Under the nose of a small quadcopter, a camera must tilt by hand from 5 degrees up to 80 down and go no further, or its ribbon is strained. From the tilt axis, the camera's housing is 18.4 mm wide, 12 high and reaches 8.3 ahead, with 4.5 mm trunnions out to ±12.4 and a 3 x 1 mm O-ring on each at ±10.95, in a groove with a 3 mm core; separate caps close the front halves of both bearings, each with a 1.35 mm dowel at (±11.3, 4.3 below) and a 1.4 mm tapping screw at (±14.3, 3 above). The nose's flat underside lies 7.55 above the axis, with 1.4 mm screws coming down at ±9.3, 8.6 behind it, and a 12.5 mm ribbon passes up 8.1 behind; 200,000 a year.

The trunnions can't be threaded into closed holes, so the bearings split in the plane of the tilt axis and this piece has the rear halves. It is moulded in ABS and parted in that same plane, with a slide for the top and its screw holes.

Each cheek is half a drum of 6.5 mm radius with a 4.66 mm bore. That leaves 0.83 mm for the 1 mm O-ring, and the squeeze gives the friction that holds the camera.

A 1.25 mm top plate lies against the nose, with deeper bosses under the two screws and a 13 mm notch for the ribbon. Uprights 2 mm thick join it to the cheeks.

The stops need no extra piece. A bar between the uprights, 5.5 mm behind the axis and 3.6 below, meets the housing's underside at 80 degrees down. A short pad ahead of the top plate stops it at 5 degrees up.

The part in build123d (millimetres):

```python
"""Camera bracket."""

import math
from build123d import *

WALL = 1.0
DRAFT = math.tan(math.radians(1))
PIN_DRAFT = math.tan(math.radians(0.6))
PLAY = 0.15
SIDES = (1, -1)
SMALL_PILOT = 1.1
FRONT_HINGE = (18.8, -33.7, 28.5)
TRAY = FRONT_HINGE[2] - PLAY
CAMERA_AXIS = (0, -58.5, 19.8)
CAMERA_H = 12
CAMERA_TILT = (-5, 80)
CHEEK_R, CHEEK_X, CHEEK_DISC_R, CHEEK_DISC_X, CHEEK_GROOVE = 6.5, (9.7, 16.9), 5, 17.8, 15.9
CHEEK_SCREW = (14.3, 3)
CHEEK_PIN, CHEEK_CORING = (11.3, -4.3), (11.2, 4)
TRUNNION_END = 12.4
TRUNNION_BORE = 4.66
DOWEL_D = 1.5
BRACKET_SCREWS, BRACKET_BACK, BRACKET_TOP = [(s * 9.3, 8.6) for s in SIDES], 10.4, TRAY - WALL - CAMERA_AXIS[2]
STOP_Z, STOP_L = -3.6, 1.8  # the bar that the housing's underside meets when it looks down
STOP_Y = (CAMERA_H / 2 + STOP_Z * math.cos(math.radians(CAMERA_TILT[1]))) / math.sin(math.radians(CAMERA_TILT[1]))
RIBBON_W = 13
RIBBON_Y = -50.4


def outline_edges(corners, z=0, inset=0):
    """Lines and arcs round corners (x, y, radius) at height z, moved inward by inset."""
    points = [Vector(x, y, z) for x, y, _ in corners]
    hand = math.copysign(1, sum(a.cross(b).Z for a, b in zip(points, points[1:] + points[:1])))
    turns = []
    for k, (point, corner) in enumerate(zip(points, corners)):
        come, go = (point - points[k - 1]).normalized(), (points[(k + 1) % len(points)] - point).normalized()
        a, b = (Vector(-v.Y, v.X) * hand for v in (come, go))
        turn = math.atan2(come.cross(go).Z, come.dot(go)) * hand
        point = point + (a + b) * (inset / (1 + a.dot(b)))
        radius = corner[2] - math.copysign(1, turn) * inset if corner[2] else 0
        run = radius * math.tan(abs(turn) / 2)
        turns.append((point - come * run, point + (go - come).normalized() * radius * (1 / math.cos(turn / 2) - 1), point + go * run))
    edges = []
    for (start, middle, end), following in zip(turns, turns[1:] + turns[:1]):
        if (end - start).length > 1e-6:
            edges.append(Edge.make_three_point_arc(start, middle, end))
        if (following[0] - end).length > 1e-6:
            edges.append(Edge.make_line(end, following[0]))
    return edges


def outline(corners, z=0, inset=0):
    return Wire(outline_edges(corners, z, inset))


def drafted(corners, *levels, on=Plane.XY):
    """A solid through the outline at each level (height, inset)."""
    return Solid.make_loft([on * outline(corners, z, inset) for z, inset in levels], ruled=True)


def tapered(corners, root, tip, inset=0, slope=DRAFT, on=Plane.XY):
    """The outline, narrowing by the draft from height root to height tip."""
    return drafted(corners, (root, inset), (tip, inset + abs(tip - root) * slope), on=on)


def prism(corners, z0, z1, inset=0, on=Plane.XY):
    return Solid.extrude(Face(on * outline(corners, z0, inset)), on.z_dir * (z1 - z0))


def peg(x, y, root, tip, d, slope=PIN_DRAFT, on=Plane.XY):
    """A boss or core pin, d across at its root."""
    seat = Plane(on.from_local_coords((x, y, root)), z_dir=on.z_dir * (tip - root))
    length = abs(tip - root)
    return Solid.make_cone(d / 2, d / 2 - length * slope, length, seat) if slope else Solid.make_cylinder(d / 2, length, seat)


def rod(x, y, z0, z1, d, on=Plane.XY):
    return peg(x, y, z0, z1, d, 0, on)


def seat(x, y, mouth, floor, d, slope=0, on=Plane.XY):
    """A hole with a lead-in at its mouth, d across at half its depth."""
    return peg(x, y, mouth, floor, d + slope * abs(floor - mouth), slope, on) + peg(x, y, mouth, mouth + math.copysign(0.3, floor - mouth), d + 0.4, 1, on)


def oblong(x0, x1, y0, y1, radius=0):
    return [(x0, y0, radius), (x1, y0, radius), (x1, y1, radius), (x0, y1, radius)]


def half_drum(profile, side):
    """Half of a body turned about the tilt axis from (x, radius): ahead of it for side -1, behind it for 1."""
    return Solid.revolve(Face(Wire.make_polygon([(x, 0, r) for x, r in profile])), 180, Axis((0, 0, 0), (-side, 0, 0)))


def cheek(side):
    (x0, x1), r = CHEEK_X, CHEEK_R
    groove = [(CHEEK_GROOVE - 0.25, r), (CHEEK_GROOVE, r - 0.25), (CHEEK_GROOVE + 0.25, r)]
    return half_drum([(x0, 0), (x0 + 0.2, r - 0.3), (x0 + 0.5, r), *groove, (x1 - 0.4, r), (x1 - 0.1, r - 0.4), (x1, CHEEK_DISC_R), (CHEEK_DISC_X - 0.5, CHEEK_DISC_R), (CHEEK_DISC_X - 0.2, CHEEK_DISC_R - 0.3), (CHEEK_DISC_X, 0)], side)


def cheek_hollows(side):
    """The trunnion's bore and a pocket that keeps the walls even."""
    pocket = tapered(oblong(TRUNNION_END + 1.1, CHEEK_X[1] - 0.7, -4, 0.6, 0.8), 0, -side * 3.8, on=Plane.XZ)
    return [rod(0, 0, CHEEK_X[0] - 0.5, TRUNNION_END + 0.1, TRUNNION_BORE, on=Plane.YZ), pocket]


def bracket_side():
    """An upright of the bracket seen from the side: y and z."""
    back = STOP_Y + STOP_L
    return [(0, -CHEEK_R, 0), (back, STOP_Z - 1.2, 0), (back, STOP_Z, 0), (BRACKET_BACK, BRACKET_TOP - 4.6, 0), (BRACKET_BACK, BRACKET_TOP, 0), (0, BRACKET_TOP, 0)]


def bracket_plan(x0, x1):
    """A strip that closes in toward the back by the draft."""
    lean = BRACKET_BACK * DRAFT
    return [(x0, 0, 0), (x1, 0, 0), (x1 - lean, BRACKET_BACK, 0), (x0 - math.copysign(lean, x0), BRACKET_BACK, 0)]


def bracket_notch():
    return prism(oblong(-RIBBON_W / 2, RIBBON_W / 2, RIBBON_Y - CAMERA_AXIS[1] - 1.4, BRACKET_BACK + 1), BRACKET_TOP - 1.6, BRACKET_TOP + 1)


def bracket_pilots():
    return [seat(x, y, BRACKET_TOP, BRACKET_TOP - 3.6, SMALL_PILOT) for x, y in BRACKET_SCREWS]


ahead, across, top = Plane.XZ, Plane.YZ, BRACKET_TOP
under = top - 1.25
with BuildPart() as bracket:
    add(cheek(1))
    add(prism(bracket_side(), 0, 20, on=across) & prism(bracket_plan(CHEEK_X[0], CHEEK_X[0] + 2), -10, 10))
    add(prism([(0, under, 0), (BRACKET_BACK, under - 0.15, 0), (BRACKET_BACK, top, 0), (0, top, 0)], 0, CHEEK_X[0] + 1, on=across))
    add(prism(oblong(0, CHEEK_X[0] + 1, STOP_Y, STOP_Y + STOP_L), STOP_Z - 1.2, STOP_Z))  # stop for looking down
    add(prism(oblong(0, 3, -3, 0), under, top))  # stop for looking up
    x, y = BRACKET_SCREWS[0]
    add(tapered(oblong(x - 1.6, x + 1.6, top - 4.6, top - 0.5), -BRACKET_BACK, 1.7 - y, on=ahead))
    add(cheek_hollows(1), mode=Mode.SUBTRACT)
    add([seat(*CHEEK_PIN, 0, -2.2, DOWEL_D, on=ahead), seat(*CHEEK_SCREW, 0, -4.4, SMALL_PILOT, on=ahead), peg(*CHEEK_CORING, 0, -4, DOWEL_D, on=ahead)], mode=Mode.SUBTRACT)
    mirror(about=across)
    add([bracket_notch(), *bracket_pilots()], mode=Mode.SUBTRACT)

result = bracket.part
```
